A robot's air tube and signal cable plug into a gripper between its two beams, and this piece holds the two bulkhead connectors. It stands on the inner wall of one beam, which is 60 mm high; the connectors' axes run parallel to the beam, 31.5 mm above its underside, at 21 mm from the wall for the M14 air union and 45 mm for the M16 cable inlet. Their hexagons measure 17 and 19 mm across flats. A carriage passes 71 mm from the wall. Allow for 100 N along the axis when a fitter pushes a plug home. We build 20 grippers a year, for dusty indoor use.

A flat tab square to the wall gives both connectors their seat, so it is laser-cut from 3 mm S235 sheet and needs no fold. It is welded to the beam and coated with it.

The tab reaches 60 mm, which leaves 11 mm to the passing carriage. It is 46 mm high at the wall and 30 mm at the tip, where the corners have an 8 mm radius. The push on the outer plug bends it most at the root: 100 N x 45 mm over a modulus of 69 mm³ gives 65 MPa. That is why the root is the wider end.

The holes are 14.4 and 16.4 mm, 0.4 mm over the threads. They lie 24 mm apart, so the two hexagons, 20.8 mm from centre to centre if their corners met, can turn past each other.

The part in CadQuery (millimetres):

```python
"""Inlet bracket. A tab on the beam's inner wall, which lies on x = 0; y = 0 is the height of the connectors' axes, 31.5 mm above the beam's underside."""

import cadquery as cq

SHEET = 3
BEAM_W = 40
BEAM_SIDE = 115
AIR_SIDE = -74
TRUNK_SIDE = -50
INLET_W = 60
INLET_ROOT = 46
INLET_H = 30
UNION_THREAD = 14
M12_THREAD = 16


bracket = (
    cq.Workplane("XY")
    .polyline([(0, -INLET_ROOT / 2), (INLET_W, -INLET_H / 2), (INLET_W, INLET_H / 2), (0, INLET_ROOT / 2)])
    .close()
    .extrude(SHEET)
    .edges("|Z")
    .edges(">X")
    .fillet(8)
)

for side, d in ((AIR_SIDE, UNION_THREAD), (TRUNK_SIDE, M12_THREAD)):
    bracket = (
        bracket.faces(">Z")
        .workplane(origin=(0, 0, SHEET))
        .moveTo(side + BEAM_SIDE - BEAM_W / 2, 0)
        .hole(d + 2 * 0.2)
    )

result = bracket
```
